Half of a robot's upper arm: two of these, joined end to end, put the shoulder and elbow pivots 104 mm apart. All distances are from the pivot axis.
- The joint plane between the halves is at 52 mm.
- A servo in its cradle sits across the pivot. On one side is its 20 mm disc, with four M3 threads on a 14 mm circle and a centre screw.
- On the other side, 50.4 mm from the disc's face, the cradle carries an M3 stud with a 0.5 mm shim and a ball bearing: 8 mm outside, 4 wide, with a 9.5 x 0.9 flange at its outer end.
- The cradle's tail sweeps a radius of 42 mm. Screw heads and nuts are 2.4 mm high.
- A cable tie is anchored along the arm.
- The servo stalls at 1.08 N m.
- The shop's brake folds a U no deeper than 1.2 times its width.
- 4,000 pieces a year; weight counts, since a servo lifts it.

A fork supports the pivot on both sides, and a folded U makes one from a single strip. I use 2 mm 5052-H32, 25 mm wide, laser-cut, folded twice and powder coated. It is 64.5 mm deep with its round ends and 56 mm wide, a ratio of 1.15, so the brake can fold it.

The width follows from the stack. With one leg on the disc, the other leg's inner face is 1.6 mm from the cradle. The shim and the bearing's body then bring the bearing's flange against the leg's outer face. The seat is reamed to 8.01 mm for a push fit by hand, with a small lead-in.

The web's inner face is at 50 mm. Less 4 mm of screw end standing inside it, that clears the cradle's tail by 4 mm. Two web screws 14 mm apart in the plane of bending carry 1.08 / 0.014 = 77 N each at stall. The legs have two more 3.2 mm holes, at 20 and 36 mm; the tie goes through the outer one.

The part in CadQuery (millimetres):

```python
"""Long U."""

import cadquery as cq

SHEET = 2
BEND_R = 2  # one thickness
STRAP = 25  # width of the strip
CENTRE_HOLE = 8
BEARING_SEAT = 8.01  # both pivot holes, reamed: the flanged bearing goes into one by hand, and the stud's nut keeps it there
BOLT_R = 7
M3_CLEAR = 3.2
LEAD_IN = 0.3
LONG_U_W, LONG_U_L = 56, 52
LEG_HOLES = (20, 36)
WEB_HOLE_Y = 18


def ring(x=0, y=0):
    """The four screw places of a pattern."""
    return [(x + BOLT_R, y), (x, y + BOLT_R), (x - BOLT_R, y), (x, y - BOLT_R)]


def pattern(x=0, y=0, centre=CENTRE_HOLE):
    """A pattern's holes as (x, y, diameter)."""
    return [(x, y, centre), *[(u, v, M3_CLEAR) for u, v in ring(x, y)]]


PIVOT_HOLES = pattern(centre=BEARING_SEAT)
LONG_LEG_HOLES = PIVOT_HOLES + [(x, 0, M3_CLEAR) for x in LEG_HOLES]
LONG_WEB_HOLES = pattern() + [(s * WEB_HOLE_Y, 0, M3_CLEAR) for s in (1, -1)]


def circles(plane, holes):
    for x, y, d in holes:
        plane = plane.moveTo(x, y).circle(d / 2)
    return plane


def strap(length):
    """A bracket leg, round about the origin."""
    r = STRAP / 2
    return (
        cq.Workplane("XZ")
        .moveTo(0, r)
        .lineTo(length, r)
        .lineTo(length, -r)
        .lineTo(0, -r)
        .threePointArc((-r, 0), (0, r))
        .close()
    )


def u_block(width, length, radius):
    """A block with the two corners at its +x end rounded."""
    return (
        cq.Workplane("XY")
        .box(STRAP + length, width, STRAP, centered=(False, True, True))
        .translate((-STRAP, 0, 0))
        .edges("|Z and >X")
        .fillet(radius)
    )


def idler_mouth(bracket):
    """The edge at which the bearing enters a U."""
    return bracket.faces("<Y").edges("%CIRCLE").filter(lambda e: abs(2 * e.radius() - BEARING_SEAT) < 0.001)


bracket = (
    u_block(LONG_U_W, LONG_U_L, BEND_R + SHEET)
    .cut(u_block(LONG_U_W - 2 * SHEET, LONG_U_L - SHEET, BEND_R))
    .intersect(strap(LONG_U_L).extrude(LONG_U_W, both=True))
    .cut(circles(cq.Workplane("XZ"), LONG_LEG_HOLES).extrude(LONG_U_W, both=True))
)
bracket = idler_mouth(bracket).chamfer(LEAD_IN)
bracket = bracket.cut(circles(cq.Workplane("YZ").workplane(offset=LONG_U_L), LONG_WEB_HOLES).extrude(-SHEET))

result = bracket
```
